This part holds a 9 g servo in the hip of a 230 g walking robot, right or left, 60 a year. From the centre of its outer face, the servo's shaft runs toward -y at z = 7.25 mm, x = 5.3 or -5.3 depending on the side; the case is 22.8 x 12.2 mm, the ears span 32.3 mm and are 2.5 mm thick, and a leg bracket reaches from the horn to an M3 pivot screw opposite, passing 23.8 mm behind the ears' underside. A cover 53.5 x 27.5 mm closes the part from +z, with tabs 24.5 mm apart over their outer faces, M3 nuts at x = ±19.5, z = 7.25 and 2.5 mm free under its pads, while a body strip is screwed to the outer face at y = ±6.5 and x = 19.5 or -19.5, and two more strips lie under the cover's screws on the +y side; the servo stalls at 0.15 N m.

The servo should go in without screws of its own, so the cradle traps it. Its ears lie between a 1.5 mm front wall and 1.2 mm ribs, in a gap of 2.7 mm, and the gear end looks out through a 23.2 mm window. At stall the case presses on floor and cover with about 150 / 22.8 = 7 N, which both carry easily.

One piece serves both hips. The rear wall therefore has a pivot hole and a nut slot at x = 5.3 and at -5.3, in a pad that thickens it to 4.5 mm. The rear face lies 23.5 mm behind the ears' underside, which leaves the bracket 0.3 mm.

The strip's nuts drop into hexagonal pockets between low cheeks, 2.2 mm high. The 2.4 mm nuts stand just proud of them, and the cover's pads shut them in. Both ends have pockets, again for right and left.

It prints in PLA with the 1 mm floor on the bed and everything open upward.

The part in CadQuery (millimetres):

```python
"""Hip cradle."""

import math
import cadquery as cq

PITCH = 13
WALL = 1.5
THIN = 1.2  # ribs and light walls, three beads
HOLE, MOUTH = 4, 4.4  # every hole of the grid widens at both faces
DROP = 2.8  # centre to peak of a teardrop hole, which prints in an upright wall without sagging
EDGE_RADIUS = 0.6
PUSH = 0.2  # clearance of a part that is pushed in
CLEARANCE = 3.4
FLATS = 5.5
NUT = 2.4
SINK, SLOT_WALL = 0.5, 0.9  # how far the slot is let into the wall; its floor and cheeks
SLOT_WIDTH, SLOT_HEIGHT, SLOT_END = FLATS + PUSH, NUT + PUSH, 3.2
NECK, NECK_END, SLOT_MOUTH = 5.4, 2.2, 3  # width of the neck; from the screw's axis to its end, and to where the floor stops
PAD, RIM = SLOT_HEIGHT + SLOT_WALL - SINK, SLOT_WIDTH / 2 + SLOT_WALL  # the pad that holds a slot: height on the wall, and half its width
SERVO_LENGTH = 22.8
EAR_THICK = 2.5
EAR_PITCH = 27.8
EAR_HOLE = 2
SHAFT_OFFSET = 5.3  # from the middle of the case
BOX_LENGTH, BOX_DEPTH, BOX_HEIGHT = 4 * PITCH + WALL, 2 * PITCH + WALL, PITCH + WALL
SKIN = 1  # floor and top, on both sides of the servo
SERVO_ROOM = BOX_HEIGHT - 2 * SKIN
BOX_SCREW_X = 1.5 * PITCH
EAR_LEVEL = BOX_DEPTH / 2 - WALL - EAR_THICK  # middle of the box to the underside of the ears
RIB_REACH, RIB_RETURN = 15.8, 6  # ribs behind the ears
Y = cq.Vector(0, 1, 0)
Z = cq.Vector(0, 0, 1)
ON_FLOOR = (True, True, False)


def frame(at, out, along):
    """A place whose z points along out and whose x points along along."""
    return cq.Location(cq.Plane(origin=at, xDir=along, normal=out))


def row(count, pitch=PITCH):
    """Evenly spaced positions, centred on zero."""
    return [(k - (count - 1) / 2) * pitch for k in range(count)]


def hole_form(depth, teardrop):
    """The kit's hole, from z = 0 down through a wall; a teardrop's peak points along x."""
    r, flare = HOLE / 2, (MOUTH - HOLE) / 2
    form = (
        cq.Workplane("XZ")
        .polyline([(0, 0), (0, -depth), (r + flare, -depth), (r, flare - depth), (r, -flare), (r + flare, 0)])
        .close()
        .revolve(360, (0, 0), (0, 1))
    )
    if teardrop:
        peak = (
            cq.Workplane()
            .polyline([(0, 0), (0.75 * r, -0.63 * r), (DROP, 0), (0.75 * r, 0.63 * r)])
            .close()
            .extrude(-depth)
        )
        form = form.union(peak)
    return form.val()


def slot_form():
    """The room for a captive nut on the wall z = 0: seat, neck, the well at +x that it is laid into, and the hole for the screw's tip."""
    half, slope, well_end = SLOT_WIDTH / 2, math.tan(math.radians(30)), PITCH - SLOT_MOUTH
    flank = lambda y: (SLOT_WIDTH - y) * slope  # the seat is a hexagon
    side = [(-SLOT_END, SLOT_WIDTH - SLOT_END / slope), (-flank(half), half), (flank(half), half), (flank(NECK / 2), NECK / 2), (NECK_END, NECK / 2), (SLOT_MOUTH, half)]
    seat = (
        cq.Workplane(origin=(0, 0, -SINK))
        .polyline([(x, -y) for x, y in side] + side[::-1])
        .close()
        .extrude(SLOT_HEIGHT)
    )
    well = cq.Workplane(origin=((SLOT_MOUTH + well_end) / 2, 0, -SINK)).box(
        well_end - SLOT_MOUTH, SLOT_WIDTH, SINK + PAD, centered=ON_FLOOR
    )
    tip = cq.Workplane().circle(CLEARANCE / 2).extrude(PAD + SINK)
    return seat.union(well).union(tip).val()


def kit_holes(body, points, out, peak=None, depth=WALL):
    """Cuts kit holes into the face that looks along out; with a peak they are teardrops."""
    form = hole_form(depth, peak is not None)
    for p in points:
        body = body.cut(form.moved(frame(p, out, peak)))
    return body


def nut_slots(body, points, out, mouth):
    """Cuts slots for captive nuts into a pad on the face that looks along out; they open toward mouth."""
    form = slot_form()
    for p in points:
        body = body.cut(form.moved(frame(p, out, mouth)))
    return body


def cradle(seat):
    """What stands round a 9 g micro servo that lies at the height seat: the window wall, the pivot wall and the ribs behind its ears."""
    middle, wall_y, slot = seat + SERVO_ROOM / 2, BOX_DEPTH / 2, SERVO_LENGTH + 2 * PUSH
    pivots = (-SHAFT_OFFSET, SHAFT_OFFSET)  # one for each way round
    floor = cq.Workplane().rect(BOX_LENGTH, BOX_DEPTH).extrude(seat).edges("|Z").fillet(EDGE_RADIUS)
    walls = (
        cq.Workplane(origin=(0, 0, seat))
        .rarray(1, BOX_DEPTH - WALL, 1, 2)
        .rect(BOX_LENGTH - 2 * (WALL + PUSH), WALL)
        .extrude(SERVO_ROOM)
    )
    # pad for the pivot's nut
    pad = cq.Workplane(origin=(0, wall_y - WALL - PAD / 2, seat)).box(
        2 * (SHAFT_OFFSET + RIM), PAD, SERVO_ROOM, centered=ON_FLOOR
    )
    # an L behind each ear
    ears = cq.Workplane(origin=(0, PUSH - EAR_LEVEL, seat))
    ribs = (
        ears.box(2 * RIB_REACH, THIN, SERVO_ROOM, centered=(True, False, False))
        .union(ears.box(slot + 2 * THIN, RIB_RETURN, SERVO_ROOM, centered=(True, False, False)))
        .cut(ears.box(slot, RIB_RETURN, SERVO_ROOM, centered=(True, False, False)))
    )
    window = cq.Workplane(origin=(0, -wall_y, seat)).box(slot, 2 * WALL, SERVO_ROOM, centered=ON_FLOOR)
    ear_holes = (
        cq.Workplane("XZ", origin=(0, -wall_y, middle))
        .pushPoints([(x, 0) for x in row(2, EAR_PITCH)])
        .circle(EAR_HOLE / 2)
        .extrude(-WALL)
    )
    body = floor.union(walls).union(pad).union(ribs).cut(window).cut(ear_holes)
    body = nut_slots(body, [(x, wall_y - WALL, middle) for x in pivots], -Y, Z)
    body = kit_holes(body, [(x, -wall_y, middle) for x in (-BOX_SCREW_X, BOX_SCREW_X)], -Y, peak=Z)
    body = kit_holes(body, [(x, wall_y, middle) for x in (-BOX_SCREW_X, *pivots, BOX_SCREW_X)], Y, peak=Z)
    return kit_holes(body, [(x, y, seat) for x in row(4) for y in row(2)], Z, depth=seat)


box = cradle(SKIN)

# cheeks for the side strip's nuts, which the cover's pads shut in
cheeks = (
    cq.Workplane(origin=(0, 0, SKIN))
    .rarray(2 * BOX_SCREW_X, 1, 2, 1)
    .rect(FLATS, BOX_DEPTH - 2 * (2 * WALL + PUSH))
    .extrude(NUT - PUSH)
)
nuts = (
    cq.Workplane(origin=(0, 0, SKIN))
    .rarray(2 * BOX_SCREW_X, PITCH, 2, 2)
    .polygon(6, SLOT_WIDTH / math.cos(math.radians(30)))
    .extrude(NUT - PUSH)
)
gaps = (
    cq.Workplane(origin=(0, 0, SKIN))
    .rarray(2 * BOX_SCREW_X, PITCH, 2, 2)
    .rect(FLATS, FLATS - 2 * SINK)
    .extrude(NUT - PUSH)
)

result = box.union(cheeks.cut(nuts).cut(gaps))
```
